- Holds a mist-making disc against its seals and leads the mist out through a toy's front wall.
- Datum: disc axis, with the rim of the disc's housing as zero; forward is positive, mm.
- Housing: 16.4 bore, two pilot holes for 2.3 x 8 tapping screws at ±11.3 to the sides.
- In the bore, an O-ring 13 x 1.5 lies on the disc and must be squeezed until level with the rim.
- Two leads, 0.8 thick, leave the disc's front face upward.
- The toy's wall has its outer face at 9.1; its notch is 13.2 wide at its floor, 6.6 below the axis, and 14.0 at the axis. The mouth beyond begins at 13.7.
- A finger probe of 5.6 diameter, pushed in from the front, must not reach the disc or its joints.
- Wet with tap water. Drips must end up outside the wall.
- One per toy, 100,000 a year.

This piece is clamp, guard and spout at once. ABS stands the damp and moulds with a straight pull along the axis.

A flat plate, 2.4 mm thick, is screwed down until it meets the housing's rim, and so sets the ring's squeeze, except across the leads' groove. Its outline follows the bore and widens only at the two screws.

The opening is 4.8 mm at the disc, which stops the 5.6 mm probe. That throat is only 0.9 mm long, then flares to 9.6 mm, so the mist has little wall to wet.

The leads leave through a groove in the back, 2.6 mm wide and 1.1 deep. It starts 4 mm above the axis, outside the throat, so the plate covers the solder joints. But it crosses the ring, which stays unsqueezed over those 2.6 mm, and an empty groove would let mist creep past the leads into the toy. So neutral-cure silicone, which doesn't corrode the joints, is laid round the leads before the plate is screwed down, and fills the groove from the ring to the plate's edge. A bead at the upper end alone would let damp pass the ring and reach the bare joint between plate and rim.

The spout is 12.4 mm across, 0.8 mm clear of the notch at each side and 0.4 mm below, and ends at 11.5 mm. That is 2.4 mm outside the wall, where drips can fall free.

The model, in CadQuery:

```python
"""Atomiser clamp. The disc's axis lies at x = 0, z = 28.5, the housing's rim at y = -95.7; forward is -y, and up is +z."""

import math
import cadquery as cq

THIN = 1.5
DRAFT = 1.0
CLEAR_D = 2.6
NOZZLE_Z = 28.5
DISC_T = 0.6
DISC_AT = 94.2
RING_SQUEEZED = 1.2
CUP_BORE, CLAMP_T, CLAMP_SCREW_X = 16.4, 2.4, 11.3
CUP_RIM = DISC_AT + DISC_T / 2 + RING_SQUEEZED
ORIFICE_D, SPOUT_D, SPOUT_END = 4.8, 12.4, 107.2  # the orifice stops the 5.6 finger probe of EN 71-1; the spout ends outside the toy's wall


def tan(angle):
    return math.tan(math.radians(angle))


def polar(r, angle, centre=(0, 0)):
    return centre[0] + r * math.cos(math.radians(angle)), centre[1] + r * math.sin(math.radians(angle))


def front(depth):
    """A workplane facing forward at y = -depth, centred on the disc's axis."""
    return cq.Workplane("XZ", origin=(0, -depth, NOZZLE_Z))


def turned(profile):
    """A profile (radius, depth) revolved about the disc's axis."""
    return (
        cq.Workplane("XY", origin=(0, 0, NOZZLE_Z))
        .polyline([(r, -depth) for r, depth in profile])
        .close()
        .revolve(360, (0, 0, 0), (0, 1, 0))
    )


def clamp_outline(depth, inset=0.0):
    r, ear, x = CUP_BORE / 2 + THIN - inset, 2.6 - inset, CLAMP_SCREW_X
    return (
        front(depth)
        .moveTo(*polar(r, -40))
        .lineTo(*polar(ear, -55, (x, 0)))
        .threePointArc((x + ear, 0), polar(ear, 55, (x, 0)))
        .lineTo(*polar(r, 40))
        .threePointArc((0, r), polar(r, 140))
        .lineTo(*polar(ear, 125, (-x, 0)))
        .threePointArc((-x - ear, 0), polar(ear, -125, (-x, 0)))
        .lineTo(*polar(r, -140))
        .threePointArc((0, -r), polar(r, -40))
        .close()
        .val()
    )


def lead_groove():
    """The way for the disc's leads, behind the clamp, where no finger reaches their joints. Silicone fills it from the O-ring outward."""
    return front(CUP_RIM).center(0, (4 + CUP_BORE) / 2).rect(2.6, CUP_BORE - 4).extrude(1.1, taper=DRAFT)


top, r = CUP_RIM + CLAMP_T, SPOUT_D / 2 - 1.4

plate = cq.Solid.makeLoft([clamp_outline(CUP_RIM), clamp_outline(top, CLAMP_T * tan(DRAFT))], True)
spout = turned([(0, top), (SPOUT_D / 2, top), (SPOUT_D / 2 - (SPOUT_END - top) * tan(0.6), SPOUT_END), (0, SPOUT_END)])
bore = turned([(0, CUP_RIM), (ORIFICE_D / 2, CUP_RIM), (ORIFICE_D / 2, CUP_RIM + 0.9), (r, top + 0.6), (r + 0.2, SPOUT_END), (0, SPOUT_END)])
screws = front(CUP_RIM).pushPoints([(-CLAMP_SCREW_X, 0), (CLAMP_SCREW_X, 0)]).circle(CLEAR_D / 2).extrude(CLAMP_T)

result = cq.Workplane(obj=plate).union(spout).cut(bore).cut(lead_groove()).cut(screws)
```
